- Telescopic part of a powered thigh brace for children, between hip and knee drives. 200 a year, one for each leg.
- Datum: hip axis, at the middle setting, where the knee axis is 290 mm below. The length must change by ±40 mm in 10 mm steps.
- Above, it slides in a channel 25.3 mm wide and 12.3 mm deep, which ends 115 mm below the hip. A screwed-on cover closes the channel's inner side over its last 72 mm.
- Two thumb screws with 4.5 mm points press on its outer face, 67 and 97 mm below the hip.
- A fixed M4 screw, 82 mm below the hip and 7.5 mm off centre, reaches 2.7 mm into the bar. It must stop the slide at both ends.
- Below, it lies in a 25.2 mm slot and is held by two M6 countersunk screws from the inner face, 61 and 76 mm above the knee axis.
- Bending up to 92 Nm in the plane of the swing.

The channel calls for a plain flat bar, so I saw 25 x 12 mm bar in 7075 to 227 mm. Groove and index holes are milled in one set-up, which keeps the steps true; the bar is then turned over for the two countersinks. Hard anodising protects the sliding faces.

Twelve holes, 4.6 mm wide and 3.5 mm deep, follow at 10 mm pitch. The thumb screws are 30 mm apart, so both find a hole at every step and lock the length positively.

The groove is 84 mm long, 5 mm wide and 3.4 mm deep. With a 4 mm screw in it, the bar travels exactly 80 mm and can't drop out.

At the longest setting 65 mm of bar stays in the channel. The groove leaves a section modulus of about 1,120 mm³: 92 Nm gives 82 MPa. The screws' heads sink into the inner face, toward the child's leg.

The model, in build123d:

```python
"""Thigh bar."""

from build123d import *

CLEAR = {2.5: 2.9, 3: 3.4, 4: 4.5, 5: 5.5, 6: 6.6, 8: 8.5, 12: 13}
THIGH = 290
BAR_W = 25
BAR_T = 12
INDEX, INDEX_D, INDEX_DEPTH = 10, 4.6, 3.5  # the steps of length, and their holes
GROOVE_X, GROOVE_W, GROOVE_DEPTH = 7.5, 5, 3.4  # for the fixed screw that keeps a bar in its sleeve
THIGH_THUMBS = (67, 97)
THIGH_CATCH = 82
THIGH_BAR = (10, THIGH - 53)
THIGH_RANGE = (-40, 40)
KNEE_BOLTS = (61, 76)
MAX_Z = (Align.CENTER, Align.CENTER, Align.MAX)
Z = Vector(0, 0, 1)
FLIP = Rot(180, 0, 0)


def drill(places, d, depth):
    """Holes that run from each place against its z axis."""
    with Locations(*places):
        Cylinder(d / 2, depth, align=MAX_Z, mode=Mode.SUBTRACT)


def countersink(places, d, depth):
    """Clearance holes for ISO 10642 screws."""
    drill(places, CLEAR[d], depth)
    with Locations(*places):
        Cone(d / 2, 1.12 * d, 0.62 * d, align=MAX_Z, mode=Mode.SUBTRACT)


def catch_groove(catch, travel):
    """Its ends meet the fixed catch screw, and stop the slide."""
    with BuildSketch() as groove:
        with Locations((GROOVE_X, -catch - sum(travel) / 2)):
            SlotOverall(travel[1] - travel[0] + 4, GROOVE_W, rotation=90)
    return groove.sketch


reach = THIGH_BAR
travel = THIGH_RANGE
thumbs = THIGH_THUMBS
catch = THIGH_CATCH
holes = ([Pos(0, y - THIGH, -BAR_T) * FLIP for y in KNEE_BOLTS], 6)

with BuildPart() as bar:
    with Locations((0, -reach[0])):
        Box(BAR_W, reach[1] - reach[0], BAR_T, align=(Align.CENTER, Align.MAX, Align.MAX))
    drill([Pos(0, -r) for r in range(thumbs[0] + travel[0], thumbs[-1] + travel[1] + 1, INDEX)], INDEX_D, INDEX_DEPTH)
    extrude(catch_groove(catch, travel), GROOVE_DEPTH, dir=-Z, mode=Mode.SUBTRACT)
    countersink(*holes, BAR_T)

result = bar.part
```
